This case holds the front bearings of a three-shaft gear drive and carries the whole drive on its front joint. Stations run rearward from its front face, in mm; the shafts stand in line at x = 0, 28 and 59.5. Bearings: 22 x 7 from 6.5, 24 x 7 from 7, 32 x 9 from -4, each under at most 1 kN. Wheels up to 46.4 in diameter turn at 28 and 59.5, between 16.5 and 51.5, in grease. On the output axis come a 35 x 7 seal from -20.5, a 46 mm nut whose snap ring travels from -11.5 to -7, and the joint face at -26: a twelve-tooth female crown, 38/42.6, gaps 5.2, taking 30 Nm. The rear housing meets the case at 50, on 5 mm dowels at (13, -25) and (-13, 25). Fitters reach the input shaft from the front. 300 a year.

At 300 a year I mill the case from 7075-T6 billet, in three set-ups. The first cuts all bearing seats, the gear room and the dowel holes from the rear, so the shaft centres do not depend on re-clamping. The second cuts the neck and crown, the third the port in the underside.

The gear room has a radius of 24 mm round both wheels, 0.8 mm clear of the larger one. The outside follows the output axis at 28 mm, which leaves a 4 mm wall. At the other end the case is a 60 mm square.

The neck is 45.8 mm across, to guide the nut. The snap ring's track is cut to 41 mm, over a 27 mm bore, so 7 mm of wall remains. Slantwise from the track's front corner to the seal's seat it is only 3.6 mm, which 30 Nm shears at under 4 MPa. In the crown, 30 Nm puts 124 N on each tooth if all twelve share it, and a 90 degree cone leads the mate in.

M4 threads hold the rear housing and M5 threads a front cover. The M5 holes are blind and end 2.5 mm short of the gear room, so no grease escapes there.

CAD program (FreeCAD, mm):

```python
"""Gear case. z is the station, rearward from the front face; y points down."""

import FreeCAD as App
import Part
from FreeCAD import Vector
from math import cos, radians, sin, sqrt, tan

MODULE_1 = 0.8
PINION_1 = 14
WHEEL_1 = 56
MODULE_2, PINION_2, WHEEL_2, WIDTH_2 = 1, 18, 45, 22
MID_X = MODULE_1 * (PINION_1 + WHEEL_1) / 2
OUT_X = MID_X + MODULE_2 * (PINION_2 + WHEEL_2) / 2
WHEEL_2_Y = 29.5
SEAT_PLAY = 0.012  # outer rings slide into their H7 seats
IN_FLOAT = 0.5  # the motor locates the input shaft, whose one bearing floats so far off the shoulder that it was seated on
LEAD, SMALL_LEAD, EDGE, SEAM_EDGE, HOLE_EDGE = 0.5, 0.3, 0.5, 0.2, 0.2  # chamfers
B608 = (8, 22, 7, 12.5)
B609 = (9, 24, 7, 13.8)
B6002 = (15, 32, 9, 20.4)
IN_SEAT_D, MID_SEAT_D, OUT_SEAT_D = B608[1] + SEAT_PLAY, B609[1] + SEAT_PLAY, B6002[1] + SEAT_PLAY
SEAL = (15, 35, 7)
OUT_SHIM = (22, 31.9, 0.5)
COLLAR_SCREW = (11.5, 3.5)
PORT_D = 8
PORT_PITCH = 1
CLIP_32 = (33.7, 1.2, 3.2, 5.4)  # circlip DIN 472: groove, thickness, back, ears
CLIP_PLAY = 0.1
DOWEL_D = 5
DOWEL_SUNK = 10
DOWEL_SEAT_D = DOWEL_D - 0.02
SIDE, CORNER_R, NOSE_R, NOSE_SLOPE = 60, 5, 28, 30
SEAM_Y, ROOT_R = 50, 1.5
NOSE_X = OUT_X + (NOSE_R - SIDE / 2 * sin(radians(NOSE_SLOPE))) / cos(radians(NOSE_SLOPE))
BOLT_SQUARE = 70 / sqrt(2)
FLOOR_Y, WHEEL_ROOM_R, INPUT_ROOM_R, CUSP_R = 14.5, 24, 15, 3
IN_FRONT_Y = 6.5
MID_FRONT_Y = 7
OUT_FRONT_Y = -4
SMALL_SHOULDER_BORE, SHOULDER_BORE = 18, 27  # behind the small bearings and the output bearings
MID_ROOM_Y = 6
BORE_CLIP_Y = OUT_FRONT_Y + B6002[2]  # a circlip keeps the front output bearing in its seat
EDGE_SCREW_X, EDGE_SCREW_OFF = (41, 71.5), 25.5
EDGE_SCREWS = [(x, side * EDGE_SCREW_OFF) for x in EDGE_SCREW_X for side in (-1, 1)]
SUNK_SCREWS = [(-21, -13), (-21, 13)]  # under the motor
DOWELS = [(13, -25), (-13, 25)]  # they locate the rear housing
DOWEL_HOLE, CASE_M4_DEEP, COVER_M5_DEEP = DOWEL_SUNK + 1, 16.5, 12  # the cover's holes end 2.5 short of the gear room
PORT_X = COLLAR_SCREW[0]
PORT_THREAD_L = 10.5
PORT_DEEP = 21
GREASE_PORT_Y = WHEEL_2_Y + WIDTH_2 / 2
NUT_BORE, NECK_L = 46, 26
NECK_D = NUT_BORE - 0.2
CROWN_TEETH, CROWN_Y, CROWN_TIP_D, CROWN_ROOT_D, CROWN_MOUTH_D, CROWN_GAP = 12, -20.5, 38, 42.6, 44.4, 5.2
CROWN_CORNER_R = 1.1  # corners of the gaps
NUT_D = 54
NUT_FLOAT = 3
RING_T = 1.5
RING_Y = -8.5
RING_TRACK_D = 41


def polar(r, angle):
    return (r * cos(radians(angle)), r * sin(radians(angle)))


def four_times(point):
    x, y = point
    return [(x, y), (-y, x), (-x, -y), (y, -x)]


BOLTS = four_times((BOLT_SQUARE / 2, BOLT_SQUARE / 2))


def half_section(points):
    """The section of a round piece, from (radius, z) corners."""
    corners = [Vector(r, 0, z) for r, z in points]
    return Part.Face(Part.makePolygon(corners + corners[:1]))


def bore_tool(x, y, mouth, floor, d, lead=LEAD, point=180):
    """The room of a hole along z, with a lead-in at its mouth and the drill's point beyond its floor."""
    way, r = (1 if floor > mouth else -1), d / 2
    rim = [(r, mouth + way * lead)] if lead else []
    tip = floor + way * r * tan(radians(90 - point / 2))
    section = half_section([(0, mouth), (r + lead, mouth), *rim, (r, floor), (0, tip)])
    return section.revolve(Vector(0, 0, 0), Vector(0, 0, 1), 360).translated(Vector(x, y, 0))


def port_room(z):
    """The room of a plugged port, from the underside inward."""
    room = bore_tool(0, 0, 0, PORT_THREAD_L, PORT_D, HOLE_EDGE).fuse(
        bore_tool(0, 0, 0, PORT_DEEP, PORT_D - PORT_PITCH, 0, 118))
    place = App.Placement(Vector(PORT_X, SIDE / 2, z), App.Rotation(Vector(1, 0, 0), 90))
    return room.transformed(place.toMatrix())


def edges_at(part, z):
    return [e for e in part.Edges if abs(e.BoundBox.ZMin - z) < 1e-3 and abs(e.BoundBox.ZMax - z) < 1e-3]


def case_block():
    """Square at the motor end; at the output end two flats run into an arc about the output axis."""
    x, y = polar(NOSE_R, NOSE_SLOPE)
    half = SIDE / 2
    points = [(OUT_X + x, y), (NOSE_X, half), (-half, half), (-half, -half), (NOSE_X, -half), (OUT_X + x, -y)]
    corners = [Vector(px, py, 0) for px, py in points]
    nose = Part.Arc(corners[-1], Vector(OUT_X + NOSE_R, 0, 0), corners[0]).toShape()
    outline = Part.Wire(Part.makePolygon(corners).Edges + [nose])
    block = Part.Face(outline).extrude(Vector(0, 0, SEAM_Y))
    uprights = [e for e in block.Edges
                if abs(e.CenterOfMass.z - SEAM_Y / 2) < 1e-3 and abs(e.CenterOfMass.y) > half - 1]
    return block.makeFillet(CORNER_R, uprights)


def room_outline(rounds):
    """Round rooms (x, radius) about the shafts, run together."""
    arcs = []
    x, r = rounds[0]
    start = (x - r, 0)
    for (x1, r1), (x2, r2) in zip(rounds, rounds[1:]):
        # The rounding of the cusp touches both rooms from outside
        a, b, d = r1 + CUSP_R, r2 + CUSP_R, x2 - x1
        along = (d**2 + a**2 - b**2) / (2 * d)
        cx, cy = x1 + along, sqrt(a**2 - along**2)
        end = (x1 + (cx - x1) * r1 / a, cy * r1 / a)
        onward = (x2 + (cx - x2) * r2 / b, cy * r2 / b)
        arcs += [(start, (x1, r1), end), (end, (cx, cy - CUSP_R), onward)]
        start = onward
    x, r = rounds[-1]
    arcs.append((start, (x, r), (x + r, 0)))
    upper = [Part.Arc(*[Vector(px, py, 0) for px, py in arc]).toShape() for arc in arcs]
    lower = [Part.Arc(*[Vector(px, -py, 0) for px, py in reversed(arc)]).toShape() for arc in reversed(arcs)]
    return Part.Face(Part.Wire(upper + lower))


GEAR_ROOM = [(0, INPUT_ROOM_R), (MID_X, WHEEL_ROOM_R), (OUT_X, WHEEL_ROOM_R)]


def crown_gaps():
    deep = CROWN_ROOT_D - CROWN_TIP_D
    gap = Part.makeBox(deep, CROWN_GAP, NECK_L,
                       Vector(CROWN_TIP_D / 2 - deep / 2, -CROWN_GAP / 2, CROWN_Y - NECK_L))
    gap = gap.makeFillet(CROWN_CORNER_R, [e for e in gap.Edges if e.BoundBox.ZLength > NECK_L / 2])
    return [gap.rotated(Vector(0, 0, 0), Vector(0, 0, 1), (i + 0.5) * 360 / CROWN_TEETH).translated(Vector(OUT_X, 0, 0))
            for i in range(CROWN_TEETH)]


case = case_block()
case = case.makeChamfer(EDGE, edges_at(case, 0))
case = case.makeChamfer(SEAM_EDGE, edges_at(case, SEAM_Y))

# Neck, with the track in which the nut's snap ring floats
neck = Part.makeCylinder(NECK_D / 2, NECK_L, Vector(OUT_X, 0, -NECK_L))
case = case.fuse(neck).removeSplitter()
case = case.makeFillet(ROOT_R, [e for e in edges_at(case, 0) if e.isClosed()])
case = case.makeChamfer(SMALL_LEAD, edges_at(case, -NECK_L))
track_base = Vector(OUT_X, 0, RING_Y - NUT_FLOAT)
track = Part.makeCylinder(NUT_D / 2, NUT_FLOAT + RING_T, track_base).cut(
    Part.makeCylinder(RING_TRACK_D / 2, NUT_FLOAT + RING_T, track_base))
case = case.cut(track)

# Crown, whose cone leads the next module in
case = case.cut(bore_tool(OUT_X, 0, -NECK_L, CROWN_Y, CROWN_TIP_D, (CROWN_MOUTH_D - CROWN_TIP_D) / 2))
case = case.cut(crown_gaps())

# Gear room and seats
room = room_outline(GEAR_ROOM).extrude(Vector(0, 0, SEAM_Y)).translated(Vector(0, 0, FLOOR_Y))
case = case.cut(room).removeSplitter()
for tool in [
    bore_tool(0, 0, FLOOR_Y, IN_FRONT_Y - IN_FLOAT, IN_SEAT_D),
    bore_tool(MID_X, 0, FLOOR_Y, MID_FRONT_Y, MID_SEAT_D),
    bore_tool(OUT_X, 0, FLOOR_Y, OUT_FRONT_Y - OUT_SHIM[2], OUT_SEAT_D),
    bore_tool(OUT_X, 0, CROWN_Y, CROWN_Y + SEAL[2], SEAL[1], SMALL_LEAD),
    bore_tool(0, 0, 0, FLOOR_Y, SMALL_SHOULDER_BORE),
    bore_tool(MID_X, 0, FLOOR_Y, MID_ROOM_Y, SMALL_SHOULDER_BORE, 0),
    bore_tool(OUT_X, 0, 0, CROWN_Y, SHOULDER_BORE, 0),
    bore_tool(OUT_X, 0, BORE_CLIP_Y, BORE_CLIP_Y + CLIP_32[1] + CLIP_PLAY, CLIP_32[0], 0),
]:
    case = case.cut(tool)

# Tapped holes and dowel holes
case = case.cut([bore_tool(*at, SEAM_Y, SEAM_Y - CASE_M4_DEEP, 4, HOLE_EDGE) for at in EDGE_SCREWS + SUNK_SCREWS])
case = case.cut([bore_tool(*at, 0, COVER_M5_DEEP, 5, HOLE_EDGE) for at in BOLTS])
case = case.cut([bore_tool(*at, SEAM_Y, SEAM_Y - DOWEL_HOLE, DOWEL_SEAT_D, SMALL_LEAD) for at in DOWELS])
case = case.cut(port_room(GREASE_PORT_Y))

result = case.removeSplitter()
Part.show(result)
```
